Job: the elastic part of a shoulder end stop on a small robot arm. One sits at each end of the travel, and each alone must absorb 26 J if the arm overruns at full speed.

Interfaces, measured from the flat seat on the moving arm:

- A steel core 14 mm in diameter rises from the seat. A cap 15.5 mm in diameter starts at 14 mm.
- The core's foot is wider than its cap and already fixed, so the elastic part goes on over the cap.
- The core's axis is 81.4 mm from the shoulder axis.
- It lands in a hollow of 16 mm radius, parallel to the core, which covers heights from 2 mm upward.
- After first contact there are about 5.5 mm of travel before metal meets metal.

Indoor air, occasional grease. Two per arm make 4,000 a year.

With only 5.5 mm of travel, 26 J means a mean force near 5 kN, so the part has to be stiff and still recover. I choose polyurethane of 95 Shore A.

The ring is 28 mm across, 2 mm less in radius than the hollow it lands in. It enters freely, then beds over a wide arc instead of along a line. At an assumed mean pressure of 20 MPa it must displace 1.3 cm³, which takes about 5 mm. That is close to the limit and needs a test.

Its height is 14 mm, the full length under the cap, and 12 mm of that is struck. The bore is 13.5 mm, half a millimetre under the core, for grip. To pass the cap it stretches by 15 %, which this material allows.

The wall is about 7 mm, thin enough to mould. The outside has 1° of draft, and a 1 mm radius rounds the free edge.

The model, in build123d:

```python
"""Damper ring."""

import math
from functools import cache
from typing import NamedTuple
from build123d import *

DRAFT = 1


class Damper(NamedTuple):
    """A polyurethane ring on a capped steel core, which stands in a socket and is held by an M8 screw."""
    d: float
    h: float
    core: float
    spigot: float
    socket: float


DAMPER_2 = Damper(28, 14, 14, 19, 3.5)
DAMPER_GRIP = 0.5      # a ring's bore is so much under its core


def revolved(profile):
    """A solid of revolution about z from (r, z) points."""
    return Solid.revolve(Face(Wire.make_polygon([(r, 0, z) for r, z in profile])), 360, Axis.Z)


def rod(d, z0, z1):
    return revolved([(0, z0), (d / 2, z0), (d / 2, z1), (0, z1)])


def post(d, height):
    """A cast or moulded boss of diameter d at z = 0 that narrows with the draft up to height."""
    return revolved([(0, 0), (d / 2, 0), (d / 2 - lean(height), height), (0, height)])


def lean(depth):
    return abs(depth) * math.tan(math.radians(DRAFT))


class Moulding(NamedTuple):
    """The cavity forms the outside and the holes, the core forms the room."""
    outside: Solid
    room: Solid
    holes: list


def moulded(moulding):
    with BuildPart() as part:
        add(moulding.outside)
        add([moulding.room, *moulding.holes], mode=Mode.SUBTRACT)
    return part.part


def rounded(solid, radius, choose):
    """The solid with those edges filleted whose middle point passes the test."""
    return solid.fillet(radius, [e for e in solid.edges() if choose(e @ 0.5)])


def on(a, b):
    return abs(a - b) < 0.01


@cache
def damper_moulding(d):
    return Moulding(rounded(post(d.d, d.h), 1, lambda p: on(p.Z, d.h)), rod(d.core - DAMPER_GRIP, 0, d.h), [])


@cache
def make_damper_ring():
    return moulded(damper_moulding(DAMPER_2))


result = make_damper_ring()
```
